- A toothed lock holds a chair's armrest rail but leaves a little rattle. This part takes up that play when the lock is shut.
- Datum: the axis of the rail, a coated steel tube of 20 mm.
- Seat: a pocket 22 mm long, 9 mm wide and 1.8 mm deep, with 1 mm corners. Its middle is 8.4 mm to one side of the axis. A second pocket mirrors it on the other side.
- The pocket's floor is 16.9 mm below the axis when shut, and drops 3.7 mm when open. The rail must then slide free.
- Room: from 3.5 to 15 mm sideways from the axis, and up to 4 mm below it.
- Push wanted: about 100 N from each piece.
- Some rain and dust. Fitted by hand, quickly.
- Four per chair: 400,000 a year.

The push has to survive small wear and moulding tolerances, so the part needs to give by millimetres. I use EPDM rubber of 75 Shore A, which stands weather, pressed in a mould.

The block fills its pocket at 22 x 9 mm and is 11.5 mm high. Its shoulder is hollowed to the rail's 10 mm radius, so it bears on a surface and not on an edge. The hollow is set 2 mm too high for the shut position, and that is the squeeze. About 100 N is the estimate, to be measured on samples. When the lock opens, the pocket drops 3.7 mm and leaves 1.7 mm of air under the rail.

Only one shoulder ever meets the rail, but both are hollowed. The pad then fits either pocket, either way round, but whoever fits it must see that the hollows face the rail. Upside down, it would stand on the crown between its hollows, with its square edge 3.8 mm into the rail's place. The hollow under that edge is 1.8 mm deep, as deep as the pocket, so the pad would tip and the pocket would not hold its long sides. The edge would still touch the rail by 0.1 mm with the lock open. A flat crown about 3 mm wide remains between the hollows.

CAD program (CadQuery, mm):

```python
"""Brake pad. Both shoulders are hollowed for the rail, so that it goes in either way round, hollows up.

The origin is the middle of the pad's foot, on the pocket's floor, with Y along the rail and Z up toward it.
With the lock shut, the rail's axis lies 16.9 mm above that floor (-CAM_Z - CAM_FLAT - SHOE_FLOOR) and 8.4 mm to one side.
"""

import cadquery as cq

RAIL = 20
CAM_Z = -28.2
CAM_FLAT = 7.8
SHOE_FLOOR = 3.5
PAD_LONG, PAD_WIDE, PAD_HIGH, PAD_X, PAD_SQUEEZE = 22, 9, 11.5, 8.4, 2  # 75 Shore A; the two pads under a rail take up its play and help to keep the lock shut, with about 200 N together
SIDES = (-1, 1)  # the pad's two shoulders

brake = (
    cq.Workplane("XY")
    .box(PAD_WIDE, PAD_LONG, PAD_HIGH, centered=(True, True, False))
    .edges("|Z")
    .fillet(1)
)

for s in SIDES:
    rail = (
        cq.Workplane("XZ")
        .center(s * PAD_X, PAD_SQUEEZE - CAM_Z - CAM_FLAT - SHOE_FLOOR)
        .circle(RAIL / 2)
        .extrude(20, both=True)
    )
    brake = brake.cut(rail)

result = brake
```
